If a robot's elbow runs past its software limit, a lug on the lower arm strikes a post on the elbow casing, 95 mm from the joint's axis. This part is the hard core of that post. The casing offers a bore 24 mm across and 6 mm deep with an M12 thread below it, for a cap screw whose head is 18 mm across and 12 mm high. A rubber jacket, 23.5 mm inside and 20 mm long, goes over the part and meets the lug first. The lug reaches to within 6 mm of the casing's face, and the rest of the arm stays at least 26 mm from it. The drive can push with 433 N m; after a crash at full speed the post may be replaced.

The push is 433 / 0.095 = 4.6 kN, and it lands about 13 mm above the casing. A screw alone would have to take that in bending, so a steel sleeve stands 6 mm deep in the casing's bore and carries the blow sideways into the metal.

It is turned from C45 and blackened, 24 mm outside with 0.04 mm of clearance in the bore. A 13 mm hole passes the M12 screw. An 18.5 mm counterbore starts 8 mm above the casing, so the 12 mm head ends flush with the top at 20 mm. That leaves at least 6 mm to the passing arm.

The highest bending is at the casing's face: 4,560 N × 13 mm / 1,240 mm³ = 48 MPa, low for this steel. The rubber is stretched over the outside by half a millimetre and needs no groove. A blow at full speed is harder than this, and then sleeve and jacket are changed.

The model, in CadQuery:

```python
"""Elbow stop sleeve."""

import cadquery as cq

FIT = 0.04
LEAD_IN = 0.5
CLEAR = {12: 13}
BUMPER_HEIGHT = 20
STOP_SEAT = 8
POST, SUNK = 24, 6  # each post stands in a bore, which takes the blow off its screw
COUNTERBORE = 18.5

sleeve = (
    cq.Workplane("XY", origin=(0, 0, -SUNK))
    .circle((POST - FIT) / 2)
    .extrude(SUNK + BUMPER_HEIGHT)
    .faces(">Z")
    .workplane()
    .cboreHole(CLEAR[12], COUNTERBORE, BUMPER_HEIGHT - STOP_SEAT)
)

# a chamfer on each proud corner
result = (
    sleeve
    .edges(cq.selectors.RadiusNthSelector(0)).chamfer(LEAD_IN)
    .faces(">Z").edges().chamfer(LEAD_IN)
    .faces("<Z").edges(cq.selectors.RadiusNthSelector(-1)).chamfer(LEAD_IN)
)
```
